Design the upper closure of a well camera's body, where its cable plugs in. Heights run up from the body tube's end face. The tube is 75 mm outside, with an M68 × 1.5 thread 12 mm deep, a lead-in that ends 17.1 mm inside and then a 65 mm bore; a coiled lead 40 mm across lies in it. The connector socket has a 13 mm body, 10 mm long, with an O-ring that seals in its bore, under a 21.6 mm flange, 3 mm thick, that seats at 30 mm; a 2.5 mm peg, 3 mm long and 8.7 mm off the axis, clocks it, and a 22 mm bore circlip holds it. The cable head's 21.94 mm plug carries O-rings and enters 20 mm from its stop at 55 mm. Its 3 mm dowel, 13.8 mm off the axis and, seen from above, 90° clockwise from the peg, reaches 14 mm in. An M35 × 1.5 union nut draws it down. Pressure is 4.5 MPa, pull 600 N, and 200 are made a year.

One turned piece of 304 closes the tube and holds the socket, so no joint between closure and neck needs a seal. Below, a 28 mm spigot has the M68 thread and two O-ring grooves at 19 and 23.3 mm, past the tube's lead-in. A 55 mm room inside it takes the coiled lead and leaves 3.5 mm of wall under the grooves.

Above, a 35 mm neck carries the union nut's thread. Its 22 mm bore takes first the socket, behind a 23 mm circlip groove, and then the cable head's plug with its seals. The socket goes in from above, after the cap is screwed down, so its wires aren't twisted. A sharp mouth on the 13 mm bore for its body could cut the socket's O-ring on its way in, so that mouth has a smooth lead-in at 20° to the axis, 0.4 mm wide and 1.1 mm deep, which still leaves 0.5 mm of metal toward the peg's hole.

The dowel's hole is 3.2 mm wide and 15 mm deep. It fits between bore and thread with only 1.2 mm of metal toward the bore, and 0.5 mm at the bore's lead-in. Dowel and peg holes are drilled in one jig, because together they clock the contacts. Two flats 70 mm apart take a spanner.

CAD program (build123d, mm):

```python
"""Top cap. The body tube's end face, from which the brief counts heights, lies at z = 243."""

from build123d import *

CIRCLIP_SLOT = 1.1
PROBE_D = 75
PROBE_BORE = 65
CAP_AT = 243
CAP_RIM = 259
CAP_TOP = 266
BODY_FLATS = 70
CAP_FLATS_AT = 249
BODY_THREAD = 68
THREAD_L = 12
RELIEF_W = 3.15
RELIEF_DEPTH = 1.2
SEAL_FIT = 0.06
SEAL_GROOVE_W = 2.65
SEAL_GROOVE_DEPTH = 1.5
SPIGOT_L, SPIGOT_SEALS = 28, (19, 23.3)
CAP_ROOM_D, CAP_ROOM_TO = 55, 247
NECK_D, NECK_THREAD_AT, NECK_TO = 35, 289, 298  # M35 x 1.5
PLUG_BORE = 22
SOCKET_AT = 273
SOCKET_FLANGE = 3
CONTACT_BORE = 13
SOCKET_LEAD = (0.4, 1.1)  # width and depth: a smooth lead-in of 20 degrees for the socket's O-ring
PEG_D, PEG_L, PEG_AT = 2.5, 3, (0, 8.7)  # clocks the socket in the cap
BORE_CLIP_GROOVE = 23  # DIN 472, 22 x 1
KEY_D = 3
KEY_L = 20
KEY_SEAT = 6
KEY_AT = (13.8, 0)
CUT = Mode.SUBTRACT
LOW = (Align.CENTER, Align.CENTER, Align.MIN)
CENTRE = ((0, 0),)


def rod(d, start, end, at=CENTRE, plane=Plane.XY, mode=Mode.ADD):
    """Round bosses from start to end along the plane's normal."""
    with Locations(*[plane.location * Pos(x, y, min(start, end)) for x, y in at]):
        Cylinder(d / 2, abs(end - start), align=LOW, mode=mode)


def hole(d, start, end, at=CENTRE, plane=Plane.XY):
    rod(d, start, end, at, plane, CUT)


def block(x0, x1, y0, y1, z0, z1, mode=Mode.ADD):
    with Locations(((x0 + x1) / 2, (y0 + y1) / 2, (z0 + z1) / 2)):
        Box(abs(x1 - x0), abs(y1 - y0), abs(z1 - z0), mode=mode)


def spanner_flats(across, start, end):
    """Two flats, toward -y and +y."""
    for side in (-1, 1):
        block(-across, across, side * across / 2, side * across, start, end, CUT)


def half_section(contour):
    """The sketch of a turned shape, from its corners as (diameter, z)."""
    with BuildSketch(Plane.XZ) as section:
        with BuildLine():
            Polyline(*[(d / 2, z) for d, z in contour], close=True)
        make_face()
    return section.sketch


def to_axis(contour):
    """The half section between an outside or inside contour and the axis."""
    return half_section([(0, contour[0][1]), *contour, (0, contour[-1][1])])


def grooves(listed, rim):
    """Turned grooves, each (diameter of its floor, from, width), open toward the diameter rim."""
    for floor, start, width in listed:
        revolve(half_section([(floor, start), (rim, start), (rim, start + width), (floor, start + width)]), Axis.Z, mode=CUT)


SEAL_LAND = PROBE_BORE - SEAL_FIT


def threaded_spigot(shoulder, way, thread, land, length):
    """From a shoulder outward: a fine thread, then the land that carries the seals, with its lead-in."""
    steps = [(thread, 0), (thread, THREAD_L - 1), (land, THREAD_L), (land, length - 1), (land - 1, length)]
    return [(d, shoulder + way * z) for d, z in steps]


def groove_at(floor, origin, way, start, width):
    return (floor, origin + start if way > 0 else origin - start - width, width)


def seal_grooves(bore, origin, way, starts):
    return [groove_at(bore - 2 * SEAL_GROOVE_DEPTH, origin, way, start, SEAL_GROOVE_W) for start in starts]


def thread_relief(thread, shoulder, way):
    return [groove_at(thread - 2 * RELIEF_DEPTH, shoulder, way, 0, RELIEF_W)]


CAP_FROM = CAP_AT - SPIGOT_L
CAP_OUTSIDE = [*threaded_spigot(CAP_AT, -1, BODY_THREAD, SEAL_LAND, SPIGOT_L)[::-1], (PROBE_D - 1.2, CAP_AT), (PROBE_D, CAP_AT + 0.6), (PROBE_D, CAP_RIM), (PROBE_D - 4, CAP_RIM + 2),
               (NECK_D + 4, CAP_TOP), (NECK_D, CAP_TOP + 2), (NECK_D, NECK_TO - 1), (NECK_D - 2, NECK_TO)]
CAP_ROOM = [(CAP_ROOM_D + 1, CAP_FROM), (CAP_ROOM_D, CAP_FROM + 0.5), (CAP_ROOM_D, CAP_ROOM_TO)]
CAP_SOCKET = [(CONTACT_BORE, CAP_ROOM_TO), (CONTACT_BORE, SOCKET_AT - SOCKET_LEAD[1]), (CONTACT_BORE + 2 * SOCKET_LEAD[0], SOCKET_AT),
              (PLUG_BORE, SOCKET_AT), (PLUG_BORE, NECK_TO - 2), (PLUG_BORE + 1.4, NECK_TO)]
CAP_SEALS = seal_grooves(PROBE_BORE, CAP_AT, -1, SPIGOT_SEALS)
CAP_RELIEF, NECK_RELIEF = thread_relief(BODY_THREAD, CAP_AT, -1), thread_relief(NECK_D, NECK_THREAD_AT - RELIEF_W, 1)
SOCKET_CLIP_GROOVE = [(BORE_CLIP_GROOVE, SOCKET_AT + SOCKET_FLANGE, CIRCLIP_SLOT)]
KEY_HOLE, PEG_HOLE = (KEY_D + 0.2, KEY_L - KEY_SEAT + 1), (PEG_D + 0.1, PEG_L + 0.5)  # diameter and depth

with BuildPart() as cap:
    revolve(to_axis(CAP_OUTSIDE), Axis.Z)
    revolve(to_axis(CAP_ROOM), Axis.Z, mode=CUT)
    revolve(to_axis(CAP_SOCKET), Axis.Z, mode=CUT)
    grooves(CAP_SEALS + CAP_RELIEF + NECK_RELIEF, PROBE_D)
    grooves(SOCKET_CLIP_GROOVE, CONTACT_BORE)
    spanner_flats(BODY_FLATS, CAP_FLATS_AT, CAP_TOP)
    hole(KEY_HOLE[0], NECK_TO - KEY_HOLE[1], NECK_TO, [KEY_AT])
    hole(PEG_HOLE[0], SOCKET_AT - PEG_HOLE[1], SOCKET_AT, [PEG_AT])

result = cap.part
```
